Two short cross shafts carry the last joint's drive through the cheek of a robot's wrist. Each needs a housing for its bearings that goes in as a unit. Distances run outward from the forearm's axis.

The cheek's floor spans 49 to 68 mm, with a 46 H7 bore. Outside it lies a pocket 54 mm wide with 9 mm corners, whose end is 27 mm from the shaft. The next shaft's mounting begins 27 mm away on the other side. The shaft runs in two 6001 bearings (12 × 28 × 8), at 30 to 38 and 68 to 76 mm. A gear 48 mm across turns from 78 mm outward.

At one of the two places the inner end also turns in a 45 mm shaft seal, at 37.5 to 45.5 mm, inside a 50 mm bore. At the other it stands in a plain 45.4 mm bore. A bevel gear loads the shaft with 1,340 N sideways at 17 mm. Grease all round; 3,000 a year.

The bevel pulls well inside the cheek, so the housing is a sleeve with a flange: 1,340 × (68 - 17) = 68 N m tips it about the cheek's face. Turned from C45, it is pressed 0.03 tight into the floor and held by four M5 screws. Even without the press each would see only 68 / (2 × 0.042) = 810 N.

The flange is 8 thick, so the outer bearing sits within it. Milled to 51 square, it fits the 54 pocket, and its corners are turned to 68 across to miss the pocket's 9 mm corners. The screws stand in those corners, where their heads clear the gear by more than 1.

The inner end is 45 across, a size under the 46 seat, so the seal's track passes the bore unscratched. It is induction-hardened and ground, because the lip would groove soft steel. Both places get the same part. The 25 bore between the bearings leaves a shoulder for each outer ring.

CAD program (FreeCAD, mm):

```python
"""Bearing cartridge. Pressed through the cheek's floor and screwed to it: the flange would gape at 350 N m, and the bevel gear puts 68 on it at the last joint's peak."""

import FreeCAD as App
import Part
from FreeCAD import Vector

PRESS = 0.03
JOURNAL = 0.01
CLEAR = {4: 4.5, 5: 5.5, 6: 6.6, 8: 9, 10: 11, 12: 13.5, 16: 17.5, 20: 22}
BEARING = {"6001": (12, 28, 8), "6902": (15, 28, 7), "6805": (25, 37, 7), "6808": (40, 52, 7), "6206": (30, 62, 16), "6010": (50, 80, 16), "6819": (95, 120, 13)}
HEAD_Y = 46
FORK_GAP = 3
CHEEK_FLOOR = 68
CARTRIDGE_W, CARTRIDGE_CORNERS, CARTRIDGE_T, CARTRIDGE_SCREW = 51, 68, 8, 21  # its square flange
CARTRIDGE_D = 46
CARTRIDGE_TRACK = 45
CARTRIDGE_Y = (30, CHEEK_FLOOR + CARTRIDGE_T)


def corners(x, y):
    return [(x, y), (-x, y), (-x, -y), (x, -y)]


def turned(outline):
    """A body of revolution about the Z axis, from corners (radius, height)."""
    points = [Vector(r, 0, z) for r, z in outline]
    face = Part.Face(Part.makePolygon(points + points[:1]))
    return face.revolve(Vector(0, 0, 0), Vector(0, 0, 1), 360)


FORK_Y = HEAD_Y + FORK_GAP
CARTRIDGE_SCREWS = corners(CARTRIDGE_SCREW, CARTRIDGE_SCREW)
CARTRIDGE_R, CARTRIDGE_SEAT = (CARTRIDGE_D + PRESS) / 2, (BEARING["6001"][1] + JOURNAL) / 2
CARTRIDGE_OUTSIDE = [(CARTRIDGE_TRACK / 2 - 1, CARTRIDGE_Y[0] + 0.5), (CARTRIDGE_TRACK / 2, CARTRIDGE_Y[0] + 3), (CARTRIDGE_TRACK / 2, FORK_Y - 1.5), (CARTRIDGE_R, FORK_Y),
                     (CARTRIDGE_R, CHEEK_FLOOR), (CARTRIDGE_CORNERS / 2, CHEEK_FLOOR), (CARTRIDGE_CORNERS / 2, CARTRIDGE_Y[1])]
CARTRIDGE_INSIDE = [(14.5, CARTRIDGE_Y[0] + 0.5), (CARTRIDGE_SEAT, CARTRIDGE_Y[0] + 1), (CARTRIDGE_SEAT, CARTRIDGE_Y[0] + 8.1), (12.5, CARTRIDGE_Y[0] + 8.1),
                    (12.5, CARTRIDGE_Y[1] - 8), (CARTRIDGE_SEAT, CARTRIDGE_Y[1] - 8), (CARTRIDGE_SEAT, CARTRIDGE_Y[1] - 0.5), (14.5, CARTRIDGE_Y[1])]
CARTRIDGE_HOLES = [Part.makeCylinder(CLEAR[5] / 2, CARTRIDGE_T + 2, Vector(x, y, CHEEK_FLOOR - 1)) for x, y in CARTRIDGE_SCREWS]

part = turned(CARTRIDGE_OUTSIDE + CARTRIDGE_INSIDE[::-1])
part = part.common(Part.makeBox(CARTRIDGE_W, CARTRIDGE_W, CARTRIDGE_Y[1], Vector(-CARTRIDGE_W / 2, -CARTRIDGE_W / 2, 0)))
part = part.cut(CARTRIDGE_HOLES)

result = part
Part.show(result)
```
